A robot's cable box has a lift-off cover with a slot in its rear, 120 mm wide and open at the bottom. The slot runs up through the cover's lid, whose top is 234 mm above the deck, and is open there too. Fill that slot with a part that stays behind when the cover goes, and that also steadies the plate on which the cable conduit ends.

Take the box's rear outer face and the deck as zero. The conduit plate lies from 222 to 234 mm up; its rear edge is 2 mm in and has two M4 threads, 228 up and 40 to each side of the middle. The deck has two M5 nuts, 14 mm in and 40 to each side. The conduit tugs at the plate whenever the arm swings. The part is visible, hands reach past it, and it must be earthed through its fastenings. We build 300 robots a year.

One bent sheet covers all of it: an upright that closes the slot and a foot on the deck. It is 2 mm DC01, laser-cut and bent once. The thickness follows from the 2 mm between the box's outer face and the conduit plate's edge.

The upright is 234 mm high, so it also covers the plate's edge and ends level with its top. It is 119.4 mm wide and leaves 0.3 mm on each side, which lets the cover slide off.

The foot points inward and is 24 mm deep. Its two 5.5 mm holes, 14 mm from the rear face, leave room for the screw heads beside the bend. At the top two 4.5 mm holes meet the plate's threads, so the conduit's pull goes down the sheet into the deck.

Tumbling takes the sharp edges off. The seats of the screws are masked before powder coating, and the screws earth the part.

CAD program (FreeCAD, mm):

```python
"""Box back. Stands on the deck, props the conduit plate and closes the cover's rear slot."""

import FreeCAD as App
import Part
from FreeCAD import Vector

CLEAR = {3: 3.4, 4: 4.5, 5: 5.5, 6: 6.6, 8: 9, 10: 11}

LUG_FOOT = 24
LUG_T = 2
BOX_H = 234
BOX_LID_T = 12
BOX_LID_Z = BOX_H - BOX_LID_T
NOTCH_W = 60
COVER_GAP = 0.3
BOX_BACK_SCREW_Y, BOX_BACK_FOOT = 40, 14


def pierce(shape, d, way, points, reach):
    """Round holes square to a plane, `reach` to both sides of it."""
    return shape.cut([Part.makeCylinder(d / 2, 2 * reach, point - way * reach, way) for point in points])


def round_bend(shape, middle, radius):
    """Round the edge whose middle is at `middle`."""
    edges = [e for e in shape.Edges if e.CenterOfMass.distanceToPoint(middle) < 0.001]
    return shape.makeFillet(radius, edges)


def sheet_angle(wide, high):
    """An angle whose upright's outer face lies on y = 0."""
    corners = [(-LUG_FOOT, 0), (0, 0), (0, high), (-LUG_T, high), (-LUG_T, LUG_T), (-LUG_FOOT, LUG_T)]
    points = [Vector(-wide / 2, y, z) for y, z in corners]
    section = Part.Face(Part.makePolygon(points + points[:1]))
    angle = section.extrude(Vector(wide, 0, 0))
    angle = round_bend(angle, Vector(0, 0, 0), 2 * LUG_T)
    return round_bend(angle, Vector(0, -LUG_T, LUG_T), LUG_T)


back = sheet_angle(2 * (NOTCH_W - COVER_GAP), BOX_H)
screws_x = (-BOX_BACK_SCREW_Y, BOX_BACK_SCREW_Y)
back = pierce(back, CLEAR[5], Vector(0, 0, 1), [Vector(x, -BOX_BACK_FOOT, 0) for x in screws_x], 2 * LUG_T)
back = pierce(back, CLEAR[4], Vector(0, -1, 0), [Vector(x, 0, BOX_LID_Z + BOX_LID_T / 2) for x in screws_x], 2 * LUG_T)

result = back
Part.show(result)
```
